- Turns a door's hinge pin from a link. Datum: hinge axis, on the top face of the plate below.
- Room: a shelf lies 12 mm above the plate, and a cover's wall passes 6.7 mm from the axis. From 9.7 mm above the plate upward, the door's skin, which turns with the pin, lies 5.5 mm from the axis.
- Pin: 5 mm, its end 1.6 above the plate, with a flat 2 mm from the axis over its last 7 mm.
- Link: 1.5 thick, turns on a shoulder screw (shoulder 5 x 2, head 1.8 high, M4 thread 4 long) that seats 6.6 above the plate. The motor's arm has a 24 mm radius, and the door must copy its angle. At the open door's stop the link lies 35 degrees from the arm, its flattest.
- Inductive switch: 5 mm, 20 from the axis, face 0.8 above the plate. It senses steel at up to 1.5 mm.
- Torque: up to 1.2 N m, both ways.
- Must come off the pin for service.
- 600 a year.

Equal arms make a parallelogram, so the link's hole lies 24 mm from the pin. The switch needs a steel target, and free-cutting steel mills and taps cleanly. It is zinc-plated.

The arm is 5 mm thick and starts 1.6 mm above the plate. That puts its underside 0.8 mm over the switch and its top at the screw's seat. Square to the arm, the link pulls with 1.2 / 0.024 = 50 N; at 35 degrees it pulls with 50 / sin 35 = 87 N, which is still little for a section of 10.4 x 5.

Round the pin the hub rises to 9.2 mm, for grip and to make room for an M4 set screw at half height, opposite the arm. The hub's radius is 5.2 mm: 1.5 mm clear of the cover and 0.3 mm clear of the door's skin, which turns with it, with 2.7 mm of wall for the thread. A 3 mm long screw on the pin's flat ends almost flush with the hub; its rim stands 0.2 mm proud and still clears the cover by 1.3. With a tip 2.5 mm across, it takes about 1.2 N m / 1.25 mm = 960 N, and loosening it frees the pin.

CAD program (OpenSCAD, mm):

```openscad
/* Crank. The origin is on the hinge axis at the crank's underside, 1.6 mm above the plate's top face. */

$fn = 96;

PIN_D = 5;
CRANK_L = 24;
CRANK_T = 5;
CRANK_HUB = 5.2;
CRANK_H = 9.2;
eps = 0.01;

// Two circles and their tangents.
module taper(a, ra, b, rb) {
    hull() {
        translate(a) circle(ra);
        translate(b) circle(rb);
    }
}

module plan() {
    taper([0, 0], CRANK_HUB, [CRANK_L, 0], CRANK_HUB);
}

module crank() {
    difference() {
        union() {
            linear_extrude(CRANK_T) plan();
            cylinder(r = CRANK_HUB, h = CRANK_H);
        }
        translate([0, 0, -eps])
            cylinder(d = PIN_D, h = CRANK_H + 2 * eps);
        translate([CRANK_L, 0, -eps])
            cylinder(r = 2, h = CRANK_T + 2 * eps);
        translate([-CRANK_HUB - eps, 0, CRANK_H / 2])
            rotate([0, 90, 0])
                cylinder(r = 2, h = CRANK_HUB + eps);
    }
}

crank();
```
